Screw terminal for one end of a contactor's coil, with its path down to the coil.
- Datum: screw axis at the top of the clamping face; x toward the near side wall, y toward the contactor's middle, z outward.
- Screw M3.5 x 0.6, 0.8 Nm, with a washer over two wires up to 4 mm². Wires pull with 60 N.
- Housing boss under the screw: top at z -2.1, with a 3.7 hole.
- Housing post: top at z -1, with a 2.2 stud at x -0.8, y 13.7, for heat-staking. A wall can press down on the strip at y 4.4 to 7.4.
- Duct to the coil: at its narrowest x 3.55 to 5.3, y ±1.4; it runs from z -6 to -26. An insulating sleeve 0.2 thick must fit too.
- Spring clip on the coil: jaws 1.8 apart, gripping at x 4.05 to 5.05, z -30 to -32.4. It is met blind. The floor under it is at z -33.7.
- Current 0.023 A.

The current is trivial; the screw sets the thickness. I use 1 mm brass and extrude a collar 1.1 mm deep, which gives 2.1 mm of thread, or 3.5 turns. The collar stands on the boss.

A tightened screw tries to turn the strip. A tail 6.8 mm wide runs to the stud, where the torque becomes 0.8 Nm / 13.7 mm = 58 N. The hole is 2.3 mm, for the 2.2 mm stud.

One leg, 1.8 x 1 mm, is bent down at the side. It fits the duct with its sleeve on. Its foot is at z -33.2, past the clip, and narrows to 0.6 mm over the last 1.2 mm so that it finds the jaws.

The bend has an inner radius of 0.8 mm. Notches 1 mm wide beside it reach just behind the bend, so the plate does not tear or bulge. A progressive die makes the whole strip, which is then tinned.

The model, in CadQuery:

```python
"""Lower coil strip."""

import cadquery as cq

WALL = 1.5
FIT = 0.1
FLANGE_Z = 32
DECK_Z = FLANGE_Z + WALL
SCREW_D = 3.5
COLLAR_H = 1.1
AUX_PITCH = 10.5
AUX_Z = 67.2
COIL_X = AUX_PITCH * 1.5
AUX_T = 1
LEG_X, LEG_W, LEG_R, LEG_Z, LEG_POINT, RELIEF_X = 19.8, 1.8, 0.8, DECK_Z + 0.5, (0.6, 1.2), 3.1
COIL_PLATE, TAIL_W, TAIL_L, TAIL_STUD = (8.4, 6.6), 6.8, 13.7, 2.2
TAIL_X, TAIL_END = (TAIL_W - COIL_PLATE[0]) / 2, TAIL_L + 2.3


def tapped_collar(strip, thickness):
    """An extruded collar under a terminal plate whose top is at z = 0."""
    collar = (
        cq.Workplane("XY", origin=(0, 0, -thickness))
        .circle((SCREW_D + thickness) / 2)
        .extrude(-COLLAR_H)
    )
    return strip.union(collar).faces(">Z").workplane(origin=(0, 0, 0)).hole(SCREW_D)


def make_upper_coil_strip():
    leg, foot = LEG_X - COIL_X, LEG_Z - AUX_Z
    bend_x, bend_z = leg - LEG_R, -AUX_T - LEG_R

    tail = (
        cq.Workplane("XY")
        .center(TAIL_X, -TAIL_END / 2)
        .rect(TAIL_W, TAIL_END)
        .extrude(-AUX_T)
    )
    relief = cq.Workplane("XY", origin=(RELIEF_X, 0, -AUX_T)).box(
        COIL_PLATE[0] - RELIEF_X, LEG_W + 2 * AUX_T, AUX_T, centered=(False, True, False)
    )
    strip = (
        cq.Workplane("XY")
        .rect(*COIL_PLATE)
        .extrude(-AUX_T)
        .union(tail)
        .faces(">Z")
        .workplane(origin=(0, 0, 0))
        .pushPoints([(TAIL_X, -TAIL_L)])
        .hole(TAIL_STUD + FIT)
        .cut(relief)
    )

    bent_leg = (
        cq.Workplane("XZ")
        .moveTo(0, 0)
        .lineTo(bend_x, 0)
        .tangentArcPoint((leg + AUX_T, bend_z), relative=False)
        .lineTo(leg + AUX_T, foot)
        .lineTo(leg, foot)
        .lineTo(leg, bend_z)
        .tangentArcPoint((bend_x, -AUX_T), relative=False)
        .lineTo(0, -AUX_T)
        .close()
        .extrude(LEG_W / 2, both=True)
    )
    point = (
        cq.Workplane("YZ", origin=(leg, 0, 0))
        .polyline([(LEG_POINT[0] / 2, foot), (LEG_W / 2, foot), (LEG_W / 2, foot + LEG_POINT[1])])
        .close()
        .extrude(AUX_T)
    )
    strip = strip.union(bent_leg).cut(point).cut(point.mirror("XZ"))

    return tapped_collar(strip, AUX_T)


result = make_upper_coil_strip().mirror("XZ")
```
